- Opens and seals an intake port of a petrol engine. All positions run down from the stem's tip.
- Guide: 6.0 mm bore from 29 to 69 mm.
- Seat: a 45° cone whose wide edge, 35.5 mm across, lies at 104 mm; it narrows to 32 mm, the port's throat.
- Keepers: a bead 4.9 mm in inside diameter, from 4.0 to 5.8 mm.
- The tappet presses on the tip.
- Lift is up to 12.5 mm at 3,750 openings a minute. The spring pulls with 310 N shut and 680 N fully open.
- Spring control at top speed is tight, so every gram counts.
- Gas pressure on the face peaks at 80 bar.
- Quantity: 300,000 a year.

Intake air cools this valve, so I use hardened 42CrMo4 at 50 HRC, which also resists wear at tip, stem and seat. The blank is extruded and upset, which gathers the head from a thin bar, and then ground.

The head is 36.5 mm across, so its 45 degree face overlaps the whole seat, and it has a 1.5 mm rim. To save mass the face is dished 3 mm and the back is nearly flat, running into the stem with an 8 mm radius. About 4 mm of thickness remains. As a plate resting on its edge it sees 1.24 × 8 × (16.9 / 4)² = 177 MPa at 80 bar.

The 5.96 mm stem runs with about 0.04 mm of play. The keeper groove is 4.8 mm in diameter and 2 mm wide. At 680 N its section carries 38 MPa.

The part in FreeCAD (millimetres):

```python
"""Intake valve, drawn tip up: the rim's face is z = 0 and the tip z = LENGTH. GROOVE_AT runs down from the tip."""

import FreeCAD as App
import Part
from FreeCAD import Vector

VALVE, LENGTH, DISH, NECK = 36.5, 106, 3, 5
PLAY = 0.04
STEM = 6
GROOVE_AT = 4
GROOVE_D, GROOVE_W = 4.8, 2


def valve_profile():
    """Dished face, rim, 45 degree seat, neck, stem, keeper groove and tip."""
    head, stem, groove = VALVE / 2, (STEM - PLAY) / 2, GROOVE_D / 2
    below, above = LENGTH - GROOVE_AT - GROOVE_W, LENGTH - GROOVE_AT
    return [(0, DISH), (head - 6, 0), (head, 0), (head, 1.5), (head - 2.7, 4.2), (stem, NECK), (stem, below),
            (groove, below), (groove, above), (stem, above), (stem, LENGTH), (0, LENGTH)]


def circles(shape, radius, z):
    """Circular edges of the given radius at height z."""
    return [e for e in shape.Edges
            if isinstance(e.Curve, Part.Circle)
            and abs(e.Curve.Radius - radius) < 1e-4
            and abs(e.Curve.Center.z - z) < 1e-4]


points = [Vector(x, 0, z) for x, z in valve_profile()]
profile = Part.Face(Part.makePolygon(points + points[:1]))
intake_valve = profile.revolve(Vector(0, 0, 0), Vector(0, 0, 1), 360)

# neck
intake_valve = intake_valve.makeFillet(8, circles(intake_valve, (STEM - PLAY) / 2, NECK))
# rim
intake_valve = intake_valve.makeFillet(0.4, circles(intake_valve, VALVE / 2, 0))
# tip
intake_valve = intake_valve.makeFillet(0.4, circles(intake_valve, (STEM - PLAY) / 2, LENGTH))

result = intake_valve
Part.show(result)
```
